- An air piston moves this piece 12.2 mm along its axis, and it drives three jaws 10 mm outward and back. Datum: its stop face on the body's wall, jaws closed.
- Jaws at 0/120/240°: each has a T-slot 6 wide, 2.58 deep, with a 2.6 mouth and 2.5 lips. The slot leans inward going forward, 40° from the axis; its outer face passes radius 13.35 at 7.8 ahead.
- Body: chamber Ø20; arm pockets 8 wide to radius 24. Fitted from the front, down slots 8 wide.
- End plate: 20.5 ahead.
- Behind: a hard-anodised Ø12 guide hole (11.975 coated) and a 12 mm lip seal; a piston seat Ø12, its floor 24.7 back, with an M5 bolt that enters 6.
- Loads: 754 N forward, 686 N back; per jaw slot, 391 N forward and 356 N back, square to the slope.
- Greased, 60 cycles a minute; 3,000 a year.

Head and rod are one piece of C45, so no joint lies between rod and hooks. It is turned, milled to three arms, and indexed at a tilt to cut the ribs. Rod and ribs are ground after induction hardening.

The arms are 5.7 wide, which passes the 8 mm slots and fits the 6 mm T-slots. The 18 mm hub clears its chamber by 1 mm all round. Each rib is 2.5 thick on a 2.2 web, leaving 0.2 either side in the jaw's mouth. The web is the weak place; radii of 0.2 under the rib and 0.5 at the hub ease it.

The head is 7.8 thick. At full stroke that leaves 20.5 − 12.2 − 7.8 = 0.5 to the end plate.

The rod is ground to 11.91 and hard chromed to 11.93 for the seal, with 0.045 of play in the coated hole. Its M5 thread is 7.5 deep, 1.5 more than the bolt needs.

CAD program (CadQuery, mm):

```python
"""Cam. Origin: the head's rear face; the rod points down."""

from math import cos, radians, sin, tan
import cadquery as cq

JAWS = 3
JAW_ANGLES = [360 / JAWS * k for k in range(JAWS)]
EDGE = 0.3  # edge break
LEAD_IN = 0.5
SEAL_TAPER = tan(radians(20))
M5 = (5, 0.8, 4.2, 5.6)
DRILL_POINT = 140
BOSS_TOP = 28.5
ROD_HOLE_D = 12
WALL_TOP = 39.5
CLEAR = 0.2  # between faces that don't guide
WEDGE = 40  # degrees from the centreline
STROKE = 12.2  # gives each jaw 10 after the hooks' lost motion
RIB_R = 13.3  # the rib's back, at the cam's front face
RIB_T = 2.5
LIP_T = 2.5
TEE_W = 6
TEE_MOUTH = 2.6
ARM_PLAY, RIB_LEAD_L = 0.3, 3
WEB_CORNER, WEB_ROOT = 0.2, 0.5  # radii under the rib and at the hub
ARM_W, WEB_W = TEE_W - ARM_PLAY, TEE_MOUTH - 2 * CLEAR
RIB_ROOT = RIB_T + LIP_T + 2 * CLEAR
CAM_D, CAM_T, HUB_D, HUB_BLEND = 37, 7.8, 18, 3
ROD_PLAY = 0.09  # 0.045 between the chrome and the anodising, the mean play of H8/f8
ROD_D, ROD_LEAD = ROD_HOLE_D - ROD_PLAY, LEAD_IN * SEAL_TAPER
ROD_RELIEF_D, ROD_RELIEF_W = 11.4, 1.5
ROD_THREAD_DEPTH, ROD_DRILL_DEPTH = 7.5, 9.5
HOLLOW_Z = 8
ROD_SEAT_DEPTH = 1.5
PISTON_Z = BOSS_TOP - STROKE - HOLLOW_Z
ROD_L = WALL_TOP - (PISTON_Z + HOLLOW_Z - ROD_SEAT_DEPTH)


def half_section(outline):
    """The sketch of a closed outline of (radius, z), to revolve about the z axis."""
    return cq.Workplane("XZ").polyline(outline).close()


def point(d):
    """Length of a drill's point."""
    return d / 2 / tan(radians(DRILL_POINT / 2))


def tapped_hole(thread, depth, drilled):
    """A blind, countersunk tapped hole, from z = 0 down."""
    d, _, core, sink = thread
    section = half_section([(0, 0), (sink / 2, 0), (d / 2, (d - sink) / 2), (d / 2, -depth),
                            (core / 2, -depth), (core / 2, -drilled), (0, -drilled - point(core))])
    return section.revolve(360, (0, 0, 0), (0, 1, 0))


def wedge_plane(x, z):
    """Square to the slope, through the point (x, z) of the rib's back: x runs across, y into the cam, z up the slope."""
    return cq.Plane(origin=(x, 0, z), xDir=(0, 1, 0), normal=(-sin(radians(WEDGE)), 0, cos(radians(WEDGE))))


CAM_WEDGE = wedge_plane(RIB_R, CAM_T)


def cam_section():
    """The cam's head, seen from the front."""
    section = cq.Workplane("XY").cylinder(2 * ROD_L, HUB_D / 2)
    arm = cq.Workplane("XY").box(CAM_D, ARM_W, 2 * ROD_L, centered=(False, True, True))
    for angle in JAW_ANGLES:
        section = section.union(arm.rotate((0, 0, 0), (0, 0, 1), angle))
    return section.edges("|Z").filter(lambda e: e.Center().Length < HUB_D).fillet(HUB_BLEND)


def rib_waste():
    """What is cut from an arm to leave its T-rib, in the wedge's plane. The rib's edges clear the T-slot's corners."""
    side = (HUB_D + WEB_W) / 2
    right = [(ARM_W / 2 - EDGE, 0), (ARM_W / 2, EDGE), (ARM_W / 2, RIB_T - EDGE), (ARM_W / 2 - EDGE, RIB_T),
             (WEB_W / 2, RIB_T), (WEB_W / 2, RIB_ROOT), (side, RIB_ROOT), (side, -CAM_T)]
    left = [(-x, y) for x, y in reversed(right)]
    corners = cq.selectors.BoxSelector((-TEE_MOUTH / 2, EDGE, -1), (TEE_MOUTH / 2, RIB_T + LIP_T, 1))
    roots = cq.selectors.BoxSelector((-TEE_MOUTH / 2, RIB_T + LIP_T, -1), (TEE_MOUTH / 2, RIB_ROOT + 1, 1))
    return (
        cq.Sketch()
        .polygon([*right, *left, right[0]])
        .vertices(corners).fillet(WEB_CORNER).reset()
        .vertices(roots).fillet(WEB_ROOT).reset()
    )


rod, rim = ROD_D / 2, CAM_D / 2
blank = half_section([(0, -ROD_L), (rod - ROD_LEAD, -ROD_L), (rod, LEAD_IN - ROD_L), (rod, -ROD_RELIEF_W), (ROD_RELIEF_D / 2, -ROD_RELIEF_W),
                      (ROD_RELIEF_D / 2, 0), (rim - LEAD_IN, 0), (rim, LEAD_IN), (rim, CAM_T), (0, CAM_T)])
thread = tapped_hole(M5, ROD_THREAD_DEPTH, ROD_DRILL_DEPTH)

# Each arm's back slopes, and a groove in each flank leaves a T-rib
waste = cq.Workplane(CAM_WEDGE).workplane(offset=-2 * CAM_T).placeSketch(rib_waste()).extrude(4 * CAM_T)
# Lead-ins on the flanks of the rib's lower end
lead_ins = (
    cq.Workplane("YZ", origin=(rim, 0, 0))
    .pushPoints([(-ARM_W / 2, 0), (ARM_W / 2, 0)])
    .polygon(4, 2 * LEAD_IN)
    .extrude(-RIB_LEAD_L)
)

cam = blank.revolve(360, (0, 0, 0), (0, 1, 0)).intersect(cam_section())
for angle in JAW_ANGLES:
    cam = cam.cut(waste.rotate((0, 0, 0), (0, 0, 1), angle))
    cam = cam.cut(lead_ins.rotate((0, 0, 0), (0, 0, 1), angle))
cam = cam.cut(thread.rotate((0, 0, 0), (1, 0, 0), 180).translate((0, 0, -ROD_L)))

result = cam
```
